- Cap on the end of a stator tooth. The coil's end turns bend round it, and it keeps them off the steel. 9,600 a year, for both ends of 12 teeth spaced at 30°.
- Datum: the tooth's end face; radii from the motor's axis.
- Tooth: 5.6 mm wide between radius 22.5 and 34. A 1.6 mm hole lies in the yoke at radius 35.3.
- Slot papers stand 3 mm up along both flanks and along the yoke at radius 34.
- Coil: radius 23.8 to 33.7, of 0.63 mm wire, 2.0 mm thick at the inside and 4.7 at the outside.
- At one end of the motor a circuit board rests 10.5 mm up. It is 1.6 thick, with 1.8 mm holes at radius 35.3; nothing may stand above it.
- Housing at radius 37. Up to 130 °C, and the pull of winding.

Glass-filled PBT, flame-rated V0, insulates and stays stiff at 130 °C. At 9,600 a year one mould is justified, so the same shape serves both ends of the motor.

A bridge 5.5 mm wide fits between the papers with 0.05 a side. It is 4 mm high with top edges of radius 1, so the wire leaves the curve exactly at the papers' edge, 3 mm up. A hollow under it keeps the walls near 1.4 mm.

Two cheeks hold the coil. The inner one is 7 mm high and the outer one 9.2, against coil tops at about 6.0 and 8.7. The outer cheek is 17.2 wide, which leaves 1 mm to the next cap.

At radius 35.3 a post 10.5 high carries the board, and a 1.3 mm peg ends flush with its top. Below, a 1.5 mm pin in the yoke places the cap. It is 0.1 smaller than its hole and doesn't grip, so the cap must be kept pressed on until the coil holds it. Faces along the mould's pull have 1° of draft or a slight taper.

The model, in build123d:

```python
"""Tooth insulator. A cap on a tooth's end face, z = 0, between the cuffs of two slot papers. It carries the coil's end turns."""

from build123d import *

TOOTH_W = 5.6
YOKE_R = 34
CUFF = 3
CUFF_PLAY, DRAFT = 0.05, 1
INNER_CHEEK_T, INNER_CHEEK_H, OUTER_CHEEK_T, OUTER_CHEEK_W, OUTER_CHEEK_H = 1.6, 7, 1.4, 17.2, 9.2
BRIDGE_R, BRIDGE_WALL = 1, 1.4
BRIDGE_H = CUFF + BRIDGE_R  # the wire runs straight to the paper's edge
POST_R, POST_D, POST_H, PEG_D = 35.3, 2.6, 10.5, 1.3
FOOT_D = 1.5
FOOT_L = 3
COIL_FROM = 23.8
BOARD_T = 1.6
PEG_H = BOARD_T  # the peg ends flush with the board's top


def bridge_hollow():
    """What is cored out under an insulator's bridge."""
    with BuildPart() as hollow:
        with BuildSketch(), Locations(((COIL_FROM + YOKE_R) / 2, 0)):
            RectangleRounded(YOKE_R - COIL_FROM - 1, TOOTH_W - 2 * BRIDGE_WALL, 0.6)
        extrude(amount=BRIDGE_H - BRIDGE_WALL, taper=DRAFT)
    return hollow.part


width, outer = TOOTH_W - 2 * CUFF_PLAY, YOKE_R + CUFF_PLAY
with BuildPart() as insulator:
    with BuildSketch(Plane.YZ.offset(COIL_FROM - INNER_CHEEK_T / 2)) as bridge:
        Trapezoid(width, BRIDGE_H, 90 - DRAFT, align=(Align.CENTER, Align.MIN))
        fillet(bridge.vertices().group_by(Axis.Y)[-1], BRIDGE_R)
    extrude(amount=outer - COIL_FROM + (INNER_CHEEK_T + OUTER_CHEEK_T) / 2)
    with BuildSketch(), Locations((COIL_FROM, 0)):
        Rectangle(INNER_CHEEK_T, width, align=(Align.MAX, Align.CENTER))
    extrude(amount=INNER_CHEEK_H, taper=DRAFT)
    with BuildSketch(), Locations((outer, 0)):
        Rectangle(OUTER_CHEEK_T, OUTER_CHEEK_W, align=(Align.MIN, Align.CENTER))
    extrude(amount=OUTER_CHEEK_H, taper=DRAFT)
    with Locations((POST_R, 0, 0)):  # post and peg for the star board, and the pin in the yoke
        Cone(POST_D / 2, POST_D / 2 - 0.1, POST_H, align=(Align.CENTER, Align.CENTER, Align.MIN))
        Cone(FOOT_D / 2 - 0.1, FOOT_D / 2, FOOT_L, align=(Align.CENTER, Align.CENTER, Align.MAX))
    with Locations((POST_R, 0, POST_H)):
        Cone(PEG_D / 2, PEG_D / 2 - 0.1, PEG_H, align=(Align.CENTER, Align.CENTER, Align.MIN))
    add(bridge_hollow(), mode=Mode.SUBTRACT)

result = insulator.part
```
